The back wall of an 850 °C furnace chamber has 50 of light firebrick and 25 of fibre board. This layer goes between them and the steel casing.

- The steel must stay below 70 °C in a room at 20 °C. Up to 50 of depth can be spared.
- Behind the steel, a vented terminal cover, 860 x 900 and 80 deep, hides most of the wall. The air in it reaches about 80 °C.
- The space is 830 wide between the side linings and 1034 high.
- Twelve ceramic sleeves, 15.8 in diameter, cross it at 342 either side of the centreline. The lowest pair is 206.5 above the base plate, the others follow every 114.
- Two probe sleeves of the same diameter: 295 either side, 142 up.
- An earth rod, 6 in diameter, with rope packing 16 in diameter: on the centreline, 187 up.
- The laid bricks are drilled 16 at these places, and the drill is run on through this layer.
- One man sets it by hand. 60 a year.

With brick and fibre board taking only part of the drop, this layer has to do most of the insulating. I use microporous silica board, grouped here with the ceramic fibre boards, at about 0.03 W/m K, 40 thick. The three layers then resist 0.20 + 0.13 + 1.33 m² K/W and pass about 480 W/m². Where the steel is open to the room, at 12 W/m² K, it settles some 40 K above it, near 60 °C.

Behind the terminal cover it does not. There the heat takes two such steps, from sheet to cover and from cover to room: about 450 W/m² puts the cover near 58 °C and the sheet near 95 °C. The sheet misses the limit by some 25 K, and with all 50 of depth it would still reach 84 °C. No thickness within the 50 cures this: the sheet comes down to 70 °C only at 300 W/m², which takes a panel of about 68, and with air of 80 °C behind the sheet even that is not sure. The brief can't be met here as it stands, and the lead engineer has to choose between two ways before the panel is made.

- Set the 70 °C for the cover, which is the steel that a hand meets. It stays near 58 °C, and the panel can stay 40 thick. Whoever takes the cover off a hot furnace still finds steel of 95 °C behind it. I advise this way, with a warning on the cover.
- Keep the limit for the sheet, give this layer all 50 of depth, and have a fan hold the air under the cover below 35 °C. About 390 W/m² then holds the sheet some 33 K above that air, near 68 °C, but only while the fan runs. With the main switch off and the chamber still hot, the sheet climbs back toward 84 °C.

The model below has the panel 40 thick, which suits the first way.

One flat panel, 830 x 1027, covers the wall without a joint. It leaves 7 free at the top. At roughly 300 kg/m³ it weighs 10 kg, so one man can lower it in.

It is sawn dry and drilled with fifteen 16 mm holes, the size of those in the bricks. Running the drill through the laid wall then trues each hole to its sleeve, and little insulation is lost round it.

CAD program (CadQuery, mm):

```python
"""Rear microporous panel.

The origin is the middle of the face on the steel. y points up, and the base plate is at y = -513.5.
"""

import cadquery as cq

SIDES = (-1, 1)
BODY_H = 1040
BODY_Z0 = 630
BODY_Z1, BODY_ZM = BODY_Z0 + BODY_H, BODY_Z0 + BODY_H / 2
FRAME_T = 3
IN_Z0 = BODY_Z0 + FRAME_T
COLLAR_W = 830
COLLAR_H = 864
COLLAR_B = 76
COLLAR_Z0 = BODY_ZM - COLLAR_H / 2
SILL_Z = COLLAR_Z0 + COLLAR_B
MORTAR = 1  # each brick is sawn so much under its pitch; the mortar in the joints is left out
BRICK_L, BRICK_H, BRICK_T = 228, 114, 50
CLOSER_L = COLLAR_W - 3 * BRICK_L
BACKING = 65
MICRO_T = 40
BOARD_Z1 = BODY_Z1 - 10  # leaves 7 free at the top
COURSES = 7
ROOM_Z0 = IN_Z0 + BACKING + BRICK_T
COURSE_ZS = [ROOM_Z0 + MORTAR / 2 + (k + 0.5) * BRICK_H for k in range(COURSES)]
COIL_X = COLLAR_W / 2 - CLOSER_L / 2
COIL_BORE = 22
SUPPORT_D = 20
PEG_D = 16
SUPPORT_RISE = (PEG_D + SUPPORT_D) / 2  # above the middle of the course
COIL_RISE = SUPPORT_RISE - (COIL_BORE - SUPPORT_D) / 2
LEAD_OFF = 17
LEAD_RISE = COIL_RISE + LEAD_OFF
SLEEVE_HOLE = 16
PROBE_X, PROBE_Z = 295, 775  # from the centreline, and above the ground
BOX_T = 2
BOX_FOOT_Z = SILL_Z + BOX_T
HEARTH_Z = 844
EARTH_ROD_Z = (BOX_FOOT_Z + HEARTH_Z) / 2
EARTH_ROD_HOLE = 16

middle = (IN_Z0 + BOARD_Z1) / 2
leads = [(side * COIL_X, z + LEAD_RISE - middle) for side in SIDES for z in COURSE_ZS[:-1]]
probes = [(side * PROBE_X, PROBE_Z - middle) for side in SIDES]

result = (
    cq.Workplane("XY")
    .box(COLLAR_W, BOARD_Z1 - IN_Z0, MICRO_T, centered=(True, True, False))
    .faces(">Z")
    .workplane(origin=(0, 0, 0))
    .pushPoints(leads + probes)
    .hole(SLEEVE_HOLE)
    .pushPoints([(0, EARTH_ROD_Z - middle)])
    .hole(EARTH_ROD_HOLE)
)
```
